- Covers the top of a robot's hollow waist shaft and holds the cable bundle where it comes out.
- It sits on a round boss, 124 mm across outside and 90 mm inside, with three M5 threads on a 112 mm circle at 0°, 120° and 240°. The boss turns with the robot; the shaft's end stands still, 1 mm below the boss face.
- In the centre: a cable gland with an M32 x 1.5 thread 6 mm long and a 36 mm hexagon.
- A signal lamp with an M6 stud, also 6 mm long, and a 26 mm base stands at x -44, y 20 from the centre.
- The bundle twists and tugs as the robot swings. Some spatter falls on it.
- 1,000 needed each year.

Nothing may stick out underneath, neither nuts nor long studs: the lamp's stud stands over the boss itself, and the shaft's end, 1 mm below, doesn't turn with the plate. Gland and lamp are therefore screwed into the plate itself. Their threads are 6 mm long, and 6.35 mm of S235 takes them whole, with four turns for the gland.

A disc of 126 mm covers the boss and reaches just past the lamp's base, whose outer edge is 61.3 mm from the centre. Between that base and the gland's hexagon 14 mm is left for a spanner. The disc is laser cut with a core hole for the gland, then drilled and tapped. Three 5.5 mm holes take the M5 screws. Paint is enough against the spatter.

The model, in CadQuery:

```python
"""Harness plate."""

import cadquery as cq

CLEAR = {3: 3.4, 4: 4.5, 5: 5.5, 6: 6.6, 8: 9, 10: 11, 16: 18}
THICK_PLATE = 6.35

LAMP_AT = (-44, 20)

result = (
    cq.Workplane("XY")
    .circle(63)
    .extrude(THICK_PLATE)
    .faces(">Z")
    .workplane(origin=(0, 0, THICK_PLATE))
    .hole(32)
    .pushPoints([LAMP_AT])
    .hole(6)
    .polarArray(112 / 2, 0, 360, 3)
    .hole(CLEAR[5])
)
```
